Tools bolt to this last turning part of a welding robot's wrist. It also holds a bearing on its spindle.

Datum: wrist centre, z forward along the roll axis.
- Tool face: z = 135, ISO 9409-1-63-4-M6, 40 H7 bore as pilot, 6 mm pin at y = 31.5.
- Spindle: 60 mm journal ending at z = 90; eight M4 threads on a 52 circle, first at 22.5°; 4 mm pin at y = 26.
- Bearing on that journal: inner ring 65 across, front face at z = 88, to be clamped.
- Fixed housing: 104 across, front at z = 112, with a lip seal for a 65 shaft from z = 104.
- The housing has a zero notch at 202.5°, which needs a partner.
- A 20 mm torch lead passes through. Its sleeve in the spindle, 36 mm inside, ends at z = 90 with a 44 mm collar, which this part must keep in.
- Load: 370 N at z = 235, 100 off axis; roll torque 42 N m.
- 400 a year, at low mass.

One turned piece does three jobs: a hub for bearing and seal, and a disc for the tool. I choose C45, because the lip seal runs on the hub and tools are changed on the M6 threads. It is blackened.

The hub is 65 mm across, so it presses on the bearing's inner ring alone and suits the seal. A shallow socket centres it on the journal. Its floor lies at z = 90.2, 0.2 mm clear of the spindle, so the screws clamp the bearing and not the spindle's end.

At the clamped face the load makes up to 370 × √(0.147² + 0.1²) = 66 N m. The most loaded of eight M4 screws sees about 4 × 66 / (8 × 0.052) = 630 N. Their heads seat 18 mm below the tool face.

The disc is 102 mm across and starts 1 mm in front of the housing. A groove 14 mm deep in its back saves mass. It starts at 72 mm diameter, outside the M6 threads. The rim carries the zero notch.

The model, in FreeCAD:

```python
"""Tool flange."""

import math

import FreeCAD as App
import Part
from FreeCAD import Vector

Z = Vector(0, 0, 1)


def polar(r, angle):
    return r * math.cos(math.radians(angle)), r * math.sin(math.radians(angle))


def ring(pcd, count, first=0):
    return [polar(pcd / 2, first + 360 * k / count) for k in range(count)]


def corners(points):
    """The corners of a closed outline. A third number chamfers that corner."""
    marks = []
    for k, p in enumerate(points):
        here = Vector(p[0], 0, p[1])
        if len(p) < 3:
            marks.append(here)
            continue
        for q in (points[k - 1], points[(k + 1) % len(points)]):
            way = (Vector(q[0], 0, q[1]) - here).normalize()
            marks.append(here + way * p[2])
    return marks


def turned(profile, spot=(0, 0)):
    """A round piece from its section (radius, height), revolved about Z."""
    marks = corners(profile)
    face = Part.Face(Part.makePolygon(marks + marks[:1]))
    return face.revolve(Vector(0, 0, 0), Z, 360).translated(Vector(spot[0], spot[1], 0))


PITCH = {3: 0.5, 4: 0.7, 5: 0.8, 6: 1, 8: 1.25, 10: 1.5, 12: 1.75}
CLEAR = {3: 3.4, 4: 4.5, 5: 5.5, 6: 6.6, 8: 9, 10: 11, 12: 13.5, 16: 18}
COUNTERBORE = {3: 6.5, 4: 8, 5: 10, 6: 11, 8: 15, 10: 18, 12: 20}
POINT = math.tan(math.radians(20))  # a 140 degree drill point


def blind(mouth, end, spots, d, core, extra):
    """Blind holes, with the drill that goes ahead of the tap or reamer running deeper by extra."""
    way = math.copysign(1, end - mouth)
    deep = end + way * extra
    profile = [(0, mouth), (d / 2, mouth), (d / 2, end), (core / 2, end), (core / 2, deep), (0, deep + way * core / 2 * POINT)]
    return [turned(profile, spot) for spot in spots]


def tapped(mouth, end, spots, m):
    return blind(mouth, end, spots, m, round(m - PITCH[m] + 0.01, 1), 2 * PITCH[m])


def passing(mouth, end, spots, m, sunk):
    head, d = COUNTERBORE[m], CLEAR[m]
    profile = [(0, mouth), (head / 2, mouth), (head / 2, mouth - sunk), (d / 2, mouth - sunk), (d / 2, end), (0, end)]
    return [turned(profile, spot) for spot in spots]


def reamed(mouth, end, spots, d):
    return blind(mouth, end, spots, d, d - 0.2, 1)


def skim(top, floor, d, island):
    return turned([(island / 2, top), (d / 2, top), (d / 2, floor), (island / 2, floor)])


def zero_notch(face, floor, radii, angle):
    """One of the two radial notches, 4 wide, that line up when an axis is at zero."""
    inner, outer = radii
    w, r = 2, 1.99
    u, v = inner + r, w - r
    s = r * math.sqrt(0.5)
    a, b = Vector(outer, -w, floor), Vector(outer, w, floor)
    c, d = Vector(u, w, floor), Vector(inner, v, floor)
    e, f = Vector(inner, -v, floor), Vector(u, -w, floor)
    wire = Part.Wire([
        Part.LineSegment(a, b).toShape(),
        Part.LineSegment(b, c).toShape(),
        Part.Arc(c, Vector(u - s, v + s, floor), d).toShape(),
        Part.LineSegment(d, e).toShape(),
        Part.Arc(e, Vector(u - s, -v - s, floor), f).toShape(),
        Part.LineSegment(f, a).toShape(),
    ])
    notch = Part.Face(wire).extrude(Z * (face - floor))
    return notch.rotated(Vector(0, 0, 0), Z, angle)


FLANGE_X = 135  # wrist centre to the tool flange
SLIP = 0.04  # a spigot's clearance in its H7 seat
SHAFT_GRIP = 0.01
WRIST_FACE = 86
FRONT_SEAL = (65, 80, 8)
FLANGE_BEARING = (60, 76, 8)
FLANGE_BEARING_X = WRIST_FACE - 6

J6_BORE, J6_SEAM, J6_MARK = 40, 112, 202.5  # the zero notches lie on the right side
HUB_X = FLANGE_BEARING_X + FLANGE_BEARING[2]  # where the tool flange clamps the bearing's inner ring
SPINDLE_END = HUB_X + 2
JOURNAL_R = (FLANGE_BEARING[0] + SHAFT_GRIP) / 2
FLANGE_BOLTS = ring(52, 8, 22.5)
FLANGE_DOWEL = (0, 26)
TOOL_BOLTS, TOOL_DOWEL = ring(63, 4, 45), (0, 31.5)  # ISO 9409-1-63-4-M6, with the bore as its 40 H7 pilot
HUB_FLOOR = SPINDLE_END + 0.2  # clear of the spindle, so that the screws clamp the bearing
TOOL_FLANGE = [
    (J6_BORE / 2, HUB_FLOOR, 0.5),
    (JOURNAL_R + SLIP / 2, HUB_FLOOR),
    (JOURNAL_R + SLIP / 2, HUB_X, 0.3),
    (FRONT_SEAL[0] / 2, HUB_X, 0.7),
    (FRONT_SEAL[0] / 2, J6_SEAM + 1),
    (51, J6_SEAM + 1, 0.5),
    (51, FLANGE_X, 0.5),
    (J6_BORE / 2, FLANGE_X, 0.5),
]

flange = turned(TOOL_FLANGE)

# zero notch and lightening groove
flange = flange.cut(zero_notch(FLANGE_X, J6_SEAM, (49, 60), J6_MARK))
flange = flange.cut(skim(J6_SEAM + 1, FLANGE_X - 8, 93, 72))

holes = passing(FLANGE_X, HUB_FLOOR, FLANGE_BOLTS, 4, 18)  # spindle screws
holes += tapped(FLANGE_X, FLANGE_X - 11, TOOL_BOLTS, 6)  # tool threads
holes += reamed(FLANGE_X, FLANGE_X - 7, [TOOL_DOWEL], 6)  # tool dowel
holes += reamed(HUB_FLOOR, HUB_FLOOR + 5, [FLANGE_DOWEL], 4)  # spindle dowel

result = flange.cut(holes)
Part.show(result)
```
